This piece closes the underside of a small gearmotor case, 50,000 a year. Datum: its underside is z = 0, the case's centre x = y = 0, +x toward the lead end.

- It meets the 40 x 20 mm case above at z = 4.7, which has a locating recess 38.7 x 18.7 mm and 0.8 deep.
- Four 2 mm screws pass upward at x ±17.5, y ±7.5. Their heads, 3.8 across and 1.66 high, may not stand below z = 0.
- A motor 15.5 mm across stands at x = -10.4, its rear rim at z = 3.2 and its tabs reaching z = 1.6. Hold it up without shims.
- A rubber grommet 6.2 mm wide sits on the rim at the +x end, reaching in to x = 17.75.
- It must not close if turned end for end.
- Damp, dusty air, 0 to 40 °C.
- Tools open one way, without side actions.

The cover is a shallow tray in glass-filled nylon, injection moulded and drawn along z. Its floor is 1.2 mm, which leaves 0.4 mm under the motor's tabs. A lip of 38.5 x 18.5 mm enters the recess with 0.1 mm each side, and is left out over 6.8 mm for the grommet.

The corners are relieved 1.8 mm deep, so the screw heads stay 0.14 mm inside. A step over each relief keeps the wall at 1.2 mm.

Two ribs stop 0.35 mm short of the motor. Each carries a small cone that reaches 0.15 mm into the can's place; the screws crush these tips, and that takes up the tolerance in length.

A key at x = 10.4 rises to z = 9. With the cover turned round it lands on the motor's rim at z = 3.2 and holds the case 5.8 mm open, which no assembler can miss.

The part in build123d (millimetres):

```python
"""Bottom cover. Shallow tray with four relieved corners; z = 0 is its underside."""

from math import copysign, radians, tan
from build123d import *

CASE_L, CASE_W, CORNER_R = 40, 20, 1.2
BOTTOM_L, BOTTOM_H = 39.6, 4.7
MIDDLE_H = 17.7
DRAFT = 0.5  # degrees
SEAM_BREAK = 0.15
WALL = 1.2
LIP_L = 38.5
LIP_W = 18.5
LIP_T = 0.7
LIP_H = 0.8
LIP_LEAD = 0.3
RIB_T = 1
INSIDE_R = 0.4
REST_L, REST_GAP, CRUSH_TIP_D, MOTOR_CRUSH = 2.2, 0.35, 0.3, 0.15  # the bottom cover's ribs and crush tips under the motor
KEY_H = 9  # top of the bottom cover's key, above the underside
SCREW_X, SCREW_Y, RELIEF_R, RELIEF_H = 17.5, 7.5, 2.1, 1.8
POST_R = 2.2
SCREW_HOLE_D = 2.25
PIN_CENTRES = 9.6
OUTPUT_CENTRES = 10.8
OUTPUT_X = 10
CENTRE_X = OUTPUT_X - OUTPUT_CENTRES
MOTOR_X = CENTRE_X - PIN_CENTRES
LEAD_IN = 0.3
DECK_DROP = 1.2
DECK_T = 1
MOTOR_D = 15.5
MOTOR_L = 17
NOTCH_W = 5
FLANGE = 0.6
MIDDLE_Z = BOTTOM_H
TOP_Z = MIDDLE_Z + MIDDLE_H
DECK_Z = TOP_Z - DECK_DROP
MOTOR_Z = DECK_Z - DECK_T
SLOPE = tan(radians(DRAFT))
UP = (Align.CENTER, Align.CENTER, Align.MIN)


def level(z):
    return Plane.XY.offset(z)


def corners(grow=0):
    """The four screw places, moved outward by grow."""
    return GridLocations(2 * (SCREW_X + grow), 2 * (SCREW_Y + grow), 2, 2)


def drafted_block(length, width, radius, z, height):
    """A block with its root at z; it narrows upward, or downward if height is negative."""
    with BuildPart() as block:
        with BuildSketch(level(z)) as outline:
            Rectangle(length, width)
            if radius:
                fillet(outline.vertices(), radius)
        extrude(amount=height)
        draft(block.faces().sort_by(Axis.Z)[1:-1], level(z), copysign(DRAFT, height))
    return block.part


def room(length, width, z, depth, less=None):
    """The inside of a case part between its four screw posts, from its mouth at z upward, or downward if depth is negative."""
    with BuildPart() as inside:
        add(drafted_block(length, width, 0, z, depth))
        post = drafted_block(4 * POST_R, 4 * POST_R, POST_R, z + depth, -depth)
        with corners(POST_R):
            add(post, mode=Mode.SUBTRACT)
        if less:
            add(less, mode=Mode.SUBTRACT)
        floor = inside.faces().sort_by(Axis.Z)[-1 if depth > 0 else 0]
        fillet([e for e in floor.edges().filter_by(Axis.X) if e.length > length / 2], INSIDE_R)
    return inside.part


def drafted_round(at, d, height, mode=Mode.ADD, lean=DRAFT):
    """A boss or cored hole, d across at its root; it narrows upward, or downward if height is negative."""
    tip_r = d / 2 - abs(height) * tan(radians(lean))
    with Locations(Location(at, (0 if height > 0 else 180, 0, 0))):
        Cone(d / 2, tip_r, abs(height), align=UP, mode=mode)


def lip(z):
    """The spigot on top of a case part, which enters the rebate of the next."""
    with BuildPart() as spigot:
        with BuildSketch(level(z)):
            RectangleRounded(LIP_L, LIP_W, CORNER_R)
        extrude(amount=LIP_H)
        chamfer(spigot.edges().group_by(Axis.Z)[-1], LIP_LEAD)
    return spigot.part


rim, step_r, rest_top = BOTTOM_H + LIP_H, RELIEF_R + WALL, MOTOR_Z - MOTOR_L - REST_GAP
room_l, room_w = LIP_L - 2 * LIP_T, LIP_W - 2 * LIP_T
with BuildPart() as cover:
    add(drafted_block(BOTTOM_L, CASE_W, CORNER_R, BOTTOM_H, -BOTTOM_H))
    chamfer(cover.edges().group_by(Axis.Z)[-1], SEAM_BREAK)
    add(lip(BOTTOM_H))
    relief = drafted_block(4 * RELIEF_R, 4 * RELIEF_R, RELIEF_R, 0, RELIEF_H)
    with corners(RELIEF_R):
        add(relief, mode=Mode.SUBTRACT)

    # Inside, with a step over each relief that keeps the wall even
    with BuildPart(mode=Mode.SUBTRACT):
        add(room(room_l, room_w, rim, WALL - rim))
        step = drafted_block(4 * step_r, 4 * step_r, step_r, 0, RELIEF_H + WALL)
        with corners(step_r):
            add(step, mode=Mode.SUBTRACT)

    # Two ribs with crush tips bear on the can's rim, so that the case screws hold the motor up against the deck
    with Locations((MOTOR_X, 0, WALL)), GridLocations(0, room_w - REST_L, 1, 2):
        Box(RIB_T, REST_L + INSIDE_R, rest_top - WALL, align=UP)
    with Locations((MOTOR_X, 0, rest_top)), GridLocations(0, MOTOR_D - RIB_T, 1, 2):
        Cone(0.4 * RIB_T, CRUSH_TIP_D / 2, REST_GAP + MOTOR_CRUSH, align=UP)

    # Key: turned end for end, the cover stands on the motor with it, 5.8 short of shut
    key = drafted_block(WALL, REST_L, 0, WALL, KEY_H - WALL)
    with Locations((-MOTOR_X, (room_w - REST_L) / 2 + KEY_H * SLOPE)):
        add(key)
    chamfer(cover.edges().group_by(Axis.Z)[-1], LEAD_IN)

    # The lip is left out under the grommet
    with Locations((CASE_L / 2, 0, BOTTOM_H)):
        Box(4 * WALL, NOTCH_W + 2 * (FLANGE + LEAD_IN), LIP_H, align=UP, mode=Mode.SUBTRACT)

    for place in corners():
        drafted_round(place.position + (0, 0, rim), SCREW_HOLE_D + 0.1, -rim, Mode.SUBTRACT)

result = cover.part
```
